Design the shaft that joins the rotor of a drone motor to its two bearings and centres the propeller. Heights are from the motor's mounting face, up positive. The bearings, with bores of 2.992 to 3 mm, lie at -0.5 to -3.5 and -7.2 to -10.2; the rotor's bell has a 3 mm seat from -10.2 to -13.2, a 2.85 mm bore from there to a stop at -13.7, and a 1.55 mm hole on down to the propeller's face at -18, where a 1.5 mm pilot must enter the propeller. An M2 screw and washer at the top squeeze a 1 mm O-ring to 0.8 mm on the upper bearing, to preload both. In a fast roll the spinning rotor bends the shaft with about 0.17 N m at the lower bearing; 4,000 a year, used outdoors.

Bending at the lower bearing governs, so the shaft keeps its full diameter past that point and into the bell. At 2.99 mm the stress is 170 / (π x 2.99³ / 32) = 65 MPa.

Stainless steel 420 resists damp and can be hardened for the bearing fits. The shaft is turned, tapped, hardened and then ground.

The journal is 2.99 mm, so it slides in both inner rings and the O-ring can preload them. A pressed journal would block that. The shaft's seat for the bell is 3.015 mm, a light press, and a short lead-in below it starts the shaft straight.

The top ends at +0.3 mm. The washer stops there and sets the O-ring at 0.8 mm whatever the screw's torque. For this the top's chamfer is only 0.1 mm. It leaves a flat 2.79 mm across under the washer's 2.2 mm hole: a ring 0.3 mm wide, which at 500 N of screw tension (about 0.2 N m) presses with about 220 MPa. A chamfer of 0.3 mm, as at the shaft's other lead-ins, would leave a ring 0.1 mm wide, which a washer 0.1 mm off centre misses on one side, and which at the same tension presses with 730 MPa and sinks into the washer. The M2 thread is 4.8 mm deep and ends well above the most heavily bent section. The 1.5 mm pilot reaches 3.5 mm into the propeller.

CAD program (build123d, mm):

```python
"""Motor shaft."""

from build123d import *

EDGE_BREAK = 0.3
TOP_BREAK = 0.1  # small, so that the washer has a ring 0.3 wide to stop on
BEARING_BORE = 3
BEARING_W = 3
UPPER_BEARING_Z, LOWER_BEARING_Z = -3.5, -10.2
HUB_Z = -18
SHAFT_PRESS = 0.015
SHAFT_SEAT_L = 3
SHAFT_LEAD_L = 0.5
PILOT_D = 1.5
PILOT_L = 3.5
SHAFT_TAP_L = 4.8
JOURNAL_D = 2.99  # a sliding fit in the bearings' bores of 2.992 to 3
SHAFT_STOP_Z = LOWER_BEARING_Z - SHAFT_SEAT_L - SHAFT_LEAD_L
ORING_SQUEEZED = 0.8
SHAFT_TOP_Z = UPPER_BEARING_Z + BEARING_W + ORING_SQUEEZED
BASE_DOWN = (Align.CENTER, Align.CENTER, Align.MAX)


def turned(profile):
    """Revolves a profile of (radius, z) about Z, in the part being built."""
    with BuildSketch(Plane.XZ) as section:
        Polygon(*profile, align=None)
    revolve(section.sketch, Axis.Z)


def drill(points, d, z, depth):
    """Holes that go down from z, in the part being built."""
    with Locations(*[(x, y, z) for x, y in points]):
        Cylinder(d / 2, depth, align=BASE_DOWN, mode=Mode.SUBTRACT)


r, seat, pilot, lead = JOURNAL_D / 2, (BEARING_BORE + SHAFT_PRESS) / 2, PILOT_D / 2, EDGE_BREAK
with BuildPart() as shaft:
    turned([(0, SHAFT_TOP_Z), (r - TOP_BREAK, SHAFT_TOP_Z), (r, SHAFT_TOP_Z - TOP_BREAK), (r, LOWER_BEARING_Z), (seat, LOWER_BEARING_Z), (seat, SHAFT_STOP_Z + SHAFT_LEAD_L + lead),
            (BEARING_BORE / 2 - lead, SHAFT_STOP_Z), (pilot, SHAFT_STOP_Z), (pilot, HUB_Z - PILOT_L + lead), (pilot - lead, HUB_Z - PILOT_L), (0, HUB_Z - PILOT_L)])
    drill([(0, 0)], 2, SHAFT_TOP_Z, SHAFT_TAP_L)

result = shaft.part
```
